Wire wound round a motor's steel tooth would be cut at the ends of the stack. This part covers one end of one tooth and guides the coil.

Datum: the motor's axis and the stack's end face.
- Twelve teeth at 30°, each 11.5 mm wide from radius 39 to 55.5, with a wider head inside and a yoke outside.
- A hole in the yoke at radius 59, 2 mm radially by 4 mm across.
- Coil: 1.94 mm wire in three layers, between radii 38.2 and 55.2. Its starting end crosses the yoke 7 mm to one side of the tooth's middle.
- Slot paper 0.25 mm thick lies on the tooth's sides.
- The rotor turns within radius 35.5; the housing's step is at radius 62.9; the neighbours' yoke tongues reach to 14 mm from the tooth's middle.
- A 5 mm band is wound round the ring of caps, from 6.5 mm over the iron.
- Winding up to 130 °C, 460 V. 12,000 a year.

Twelve thousand a year pays for a mould, and flame-retardant PBT with 30% glass insulates and stands the heat.

The base is 1.5 mm thick and follows the iron, but stops at radius 62 and 13.3 mm each side, clear of the housing's step and the tongues. Over the tooth stands a half-round saddle of 5.75 mm radius, so the wire turns in a smooth arc as wide as the tooth. It is cored out from below, to mould without sinks, and that leaves about 1.5 mm of wall under the arc. The core runs from radius 38.1 to 55.8, which leaves 1.5 mm at each end too. A shorter one, from 40.5 to 55, would leave 3.9 mm solid at the inner wall, which would sink, and 2.3 mm at the outer one.

Two walls keep the turns in. The inner one is 9 mm high. The outer one is 12 mm high and 26 mm wide, and also gives the band something to pull on. It has two notches about 2.4 mm wide, 7 mm each side of the middle; the wire comes in through one.

A tapered peg, 1.9 x 3.9 mm at its root and 2.5 mm long, finds the yoke's hole. The walls have 1° of draft, and the mould parts at the face on the iron.

The part in build123d (millimetres):

```python
"""Stack cap."""

import math
from functools import cache
from build123d import *

TEETH = 12
TOOTH_PITCH = 360 / TEETH
STATOR_D = 127
STATOR_BORE = 72
TOOTH_W, TOOTH_FROM, TOOTH_TO = 11.5, 39, 55.5
SHOE_SLOPE, SLOT_OPENING, SLOT_R = 30, 2.2, 0.5
STACKING_AT, STACKING_HOLE = 59, (2, 4)  # for the stacking bar, and then for the caps' pegs
CAP_T, CAP_FROM, CAP_R, CAP_DRAFT = 1.5, 36.6, 62, 1
CAP_INNER_WALL, CAP_OUTER_WALL = (14, 9), (26, 12)  # width, height
CAP_NOTCH, CAP_PEG_L, CAP_PEG_PLAY = 2.6, 2.5, 0.1
CAP_CORE = (38.1, 55.8)  # leaves 1.5 at each end, so that neither wall sinks
LINER_T = 0.25
WIRE_PITCH = 2
FIRST_TURN = (54.2, TOOTH_W / 2 + LINER_T + WIRE_PITCH / 2)


def polar(r, angle):
    return r * math.cos(math.radians(angle)), r * math.sin(math.radians(angle))


HALF_PITCH = TOOTH_PITCH / 2
SLOT_LINE = Vector(polar(1, HALF_PITCH))
SLOT_ACROSS = Vector(polar(1, HALF_PITCH - 90))
SHOE_WAY = Vector(polar(1, 90 + SHOE_SLOPE))
SHOE_ROOT, YOKE_ROOT = Vector(TOOTH_FROM, TOOTH_W / 2), Vector(TOOTH_TO, TOOTH_W / 2)
SHOE_BACK = SHOE_ROOT + SHOE_WAY * ((SLOT_OPENING / 2 - SHOE_ROOT.dot(SLOT_ACROSS)) / SHOE_WAY.dot(SLOT_ACROSS))
SHOE_TIP = SLOT_LINE * math.sqrt((STATOR_BORE / 2) ** 2 - (SLOT_OPENING / 2) ** 2) + SLOT_ACROSS * (SLOT_OPENING / 2)
YOKE_END = SLOT_LINE * (TOOTH_TO / SLOT_LINE.X)


@cache
def tee_outline():
    side = [(p.X, p.Y) for p in (SHOE_TIP, SHOE_BACK, SHOE_ROOT, YOKE_ROOT, YOKE_END, SLOT_LINE * (STATOR_D / 2))]
    other = [(x, -y) for x, y in side]
    with BuildSketch() as tee:
        with BuildLine():
            Polyline(*side)
            Polyline(*other)
            ThreePointArc(side[0], (STATOR_BORE / 2, 0), other[0])
            ThreePointArc(side[-1], (STATOR_D / 2, 0), other[-1])
        make_face()
        fillet([v for v in tee.vertices() if abs(abs(v.Y) - TOOTH_W / 2) < 0.01], SLOT_R)
    return tee.sketch


def cap_outline():
    with BuildSketch() as outline:
        add(tee_outline())
        Circle(CAP_R, mode=Mode.INTERSECT)
        with Locations((CAP_FROM, 0)):  # stays clear of the neighbours' tongues
            Rectangle(STATOR_D, CAP_OUTER_WALL[0] + 0.6, align=(Align.MIN, Align.CENTER), mode=Mode.INTERSECT)
    return outline.sketch


def cap_walls():
    """The inner wall, and the outer one with two notches, one of which lets the wire in."""
    with BuildPart() as walls:
        with BuildSketch(Plane.XY.offset(CAP_T)):
            with Locations((CAP_FROM, 0)):
                Rectangle(CAP_T, CAP_INNER_WALL[0], align=(Align.MIN, Align.CENTER))
        extrude(amount=CAP_INNER_WALL[1], taper=CAP_DRAFT)
        with BuildSketch(Plane.XY.offset(CAP_T)):
            with Locations((TOOTH_TO, 0)):
                Rectangle(CAP_T + 0.3, CAP_OUTER_WALL[0], align=(Align.MIN, Align.CENTER))
            with Locations((TOOTH_TO, FIRST_TURN[1]), (TOOTH_TO, -FIRST_TURN[1])):
                Rectangle(4 * CAP_T, CAP_NOTCH - 0.2, mode=Mode.SUBTRACT)
        extrude(amount=CAP_OUTER_WALL[1], taper=CAP_DRAFT)
    return walls.part


def saddle_core():
    r = TOOTH_W / 2 - CAP_T
    with BuildPart() as core:
        with BuildSketch():
            with Locations((sum(CAP_CORE) / 2, 0)):
                Rectangle(CAP_CORE[1] - CAP_CORE[0], TOOTH_W)
        extrude(amount=TOOTH_W, taper=2 * CAP_DRAFT)
        with BuildSketch(Plane.YZ):
            with BuildLine():
                Polyline((r, CAP_T), (r + 0.1, 0), (-r - 0.1, 0), (-r, CAP_T))
                ThreePointArc((-r, CAP_T), (0, CAP_T + r), (r, CAP_T))
            make_face()
        extrude(amount=STATOR_D, mode=Mode.INTERSECT)
    return core.part


with BuildPart() as cap:
    extrude(cap_outline(), amount=CAP_T)
    add(cap_walls())
    with BuildSketch(Plane((CAP_FROM + CAP_T / 2, 0, CAP_T), (0, 1, 0), (1, 0, 0))):  # the saddle that the wire turns round
        Circle(TOOTH_W / 2)
        Rectangle(TOOTH_W, TOOTH_W, align=(Align.CENTER, Align.MIN), mode=Mode.INTERSECT)
    extrude(amount=TOOTH_TO - CAP_FROM)
    add(saddle_core(), mode=Mode.SUBTRACT)
    with BuildSketch(Plane((STACKING_AT, 0, 0), (1, 0, 0), (0, 0, -1))):
        Rectangle(*[side - CAP_PEG_PLAY for side in STACKING_HOLE])
    extrude(amount=CAP_PEG_L, taper=3 * CAP_DRAFT)

result = cap.part
```
